Threaded seats are needed all over a breaker's stainless tank and cover, wherever something is screwed on and the wall must stay tight. One piece for all 15 places, 45,000 a year.

- Stands on flat stainless walls of 2.5 to 4 mm.
- Takes M10 bolts and studs that reach 10 to 11 mm past its outer face.
- No gas may leak along the thread: the tank holds SF6 up to 0.7 bar, and vacuum during filling. At two places a gas valve with a bonded seal under its head is screwed in, over a 6 mm hole in the wall.
- Four of them carry the mechanism's plate. A housing and bolt heads stand up to 10.5 mm out of that plate's back and must not touch the wall.
- Worst load: where the breaker hangs by a 4 mm plate, 4.3 kN across the bolt.
- Outdoors, -40 to +40 °C.

45,000 pieces a year suit a bar lathe: turned, drilled, tapped and parted off from 20 mm stainless 304, which welds to the walls.

The M10 thread goes right through, which is easier to tap than a blind hole. Once the boss is welded on, the wall closes the far end, so the thread opens no way out of the tank. Under a gas valve the wall's small hole lets the gas into the thread's end. There the weld seals the boss to the wall, and the valve's bonded seal, pressed on the boss's flat outer face, closes the way out along the thread.

The height is 12 mm. The longest bolt reaches 11 mm in and stops short of the wall, and the 10.5 mm behind the mechanism's plate clear it by 1.5 mm.

The diameter leaves 5 mm of wall round the thread. The hanging load acts in the middle of the 4 mm plate, 14 mm from the weld, and bends the root with 4,300 x 14 / 736 = 82 MPa.

The outer edges have 0.5 mm chamfers, and the thread a 0.3 mm lead-in at both ends.

The part in FreeCAD (millimetres):

```python
"""Boss."""

import FreeCAD as App
import Part
from FreeCAD import Vector

MOUTH = 0.3  # a hole's lead-in
BOSS_D = 20
BOSS_HIGH = 12
BOSS_THREAD = 10

edge = 0.5
outer, inner = BOSS_D / 2, BOSS_THREAD / 2

corners = [
    (inner + MOUTH, 0),
    (outer - edge, 0),
    (outer, edge),
    (outer, BOSS_HIGH - edge),
    (outer - edge, BOSS_HIGH),
    (inner + MOUTH, BOSS_HIGH),
    (inner, BOSS_HIGH - MOUTH),
    (inner, MOUTH),
]
points = [Vector(r, 0, z) for r, z in corners]
profile = Part.Face(Part.makePolygon(points + points[:1]))

result = profile.revolve(Vector(0, 0, 0), Vector(0, 0, 1), 360)
Part.show(result)
```
